Three photo sensors tell a slide's drive where its carriage is. They need a holder along the slide's side in which each can be shifted and its lead hidden. Datum: the slide's side face and underside.

- Slide: 667 long; a slot in its side takes M3 nuts at height 10.
- Sensors: 13.6 wide, seat at height 12.5, centred 9 out from the side; each has two M3 screws, 7 apart across the rail, into a loose plate nut 13.6 x 7 x 2.5. The screws reach 4.5 below the seat.
- A flag on the carriage passes 9 out, down to height 21.5.
- Leads: three, 1.8 thick, each with a plug 10.4 wide that reaches 1.1 below its sensor's seat. They run to a socket at the motor end that is 10.4 wide and 7.8 high, held by one M3 screw from below, 9 from the slide's end.
- Room: 30 out from the side.
- 300 a year, in a cleanroom.

Sensors that can stand anywhere ask for one section over the whole length, so the rail is extruded in 6063-T6 and sawn. It is 18 mm wide, which centres the sensors 9 mm out, and its top at height 18 stays 3.5 mm under the flag.

The channel is 14 mm wide inside and guides the 13.6 mm sensors. They sit on two lips that leave 10.6 mm open. The plate nuts lie below the lips, on ledges that hold them with 0.3 mm of play. There the screws find them; loose on the floor, they would be out of reach. Under the ledges 4.2 mm of height hides the leads. The gap between the ledges also keeps the 10.4 mm socket from turning.

Two M3 screws fix the rail. Their heads sink into the 2 mm inner wall, and a 6.8 mm hole through the outer wall lets screw and key in. Countersunk heads centre themselves, so the 4.2 mm screw holes leave no play in height: the rail settles where the nuts stand in their slot.

The model, in CadQuery:

```python
"""Sensor rail.

x runs from the slide's motor end, y outward from the rail's middle, which is 9 from the slide's side face, and z = 0 is the slide's underside.
"""

import cadquery as cq

LENGTH = 667  # as long as the slide
LEAD_IN = 0.5  # chamfer at the channel's mouth
CSINK = {3: 6.8, 4: 9}
SIDE_SLOT_Z = 10
DIE_R = 0.4  # least corner of an extrusion
TRACK_W, TRACK_WALL, TRACK_OPEN = 18, 2, 10.6
CHANNEL_Y = TRACK_W / 2 - TRACK_WALL
TRACK_Z, TRACK_FLOOR_Z, TRACK_LIP_Z, SENSOR_Z, TRACK_TOP_Z = 1, 3, 11, 12.5, 18
TRACK_SCREW_X, TRACK_HOLE = [25, LENGTH - 25], 4.2
NUT_PLATE_T = 2.5
TRACK_LEDGE_Z, TRACK_LEDGE_T = TRACK_LIP_Z - NUT_PLATE_T - 0.3, 1  # ledges carry the loose nuts, and the leads lie under them
SOCKET_X = 9


def both_sides(half):
    """A right half's corners, followed by their mirror image."""
    return half + [(-u, v) for u, v in reversed(half)]


def sensor_rail_section():
    outer, inner, lip = TRACK_W / 2, CHANNEL_Y, TRACK_OPEN / 2
    ledge = [(inner, TRACK_LEDGE_Z), (lip, TRACK_LEDGE_Z), (lip, TRACK_LEDGE_Z - TRACK_LEDGE_T), (inner, TRACK_LEDGE_Z - TRACK_LEDGE_T)]
    half = [(outer, TRACK_Z), (outer, TRACK_TOP_Z), (inner + LEAD_IN, TRACK_TOP_Z), (inner, TRACK_TOP_Z - LEAD_IN), (inner, SENSOR_Z),
            (lip, SENSOR_Z), (lip, TRACK_LIP_Z), (inner, TRACK_LIP_Z), *ledge, (inner, TRACK_FLOOR_Z)]
    return both_sides(half)


def is_die_corner(edge):
    """Whether a long edge is on the outside, on a lip or ledge, or in a corner of the channel's floor."""
    c = edge.Center()
    return (
        abs(abs(c.y) - TRACK_W / 2) < 0.01
        or abs(abs(c.y) - TRACK_OPEN / 2) < 0.01
        or abs(c.z - TRACK_FLOOR_Z) < 0.01
    )


screws = [(SIDE_SLOT_Z, x) for x in TRACK_SCREW_X]  # (z, x)

rail = (
    cq.Workplane("YZ")
    .polyline(sensor_rail_section())
    .close()
    .extrude(LENGTH)
    .edges("|X")
    .filter(is_die_corner)
    .fillet(DIE_R)
)

# way for the screw, which notches lips and ledges
rail = (
    rail.copyWorkplane(cq.Workplane("ZX", origin=(0, TRACK_W / 2, 0)))
    .pushPoints(screws)
    .hole(CSINK[3], TRACK_W - TRACK_WALL)
)
rail = (
    rail.copyWorkplane(cq.Workplane("ZX", origin=(0, -CHANNEL_Y, 0)))
    .pushPoints(screws)
    .cskHole(TRACK_HOLE, CSINK[3], 90, TRACK_WALL)
)
rail = (
    rail.copyWorkplane(cq.Workplane("YX", origin=(0, 0, TRACK_Z)))
    .pushPoints([(0, SOCKET_X)])
    .cskHole(TRACK_HOLE, CSINK[3], 90, TRACK_FLOOR_Z - TRACK_Z)
)

result = rail
```
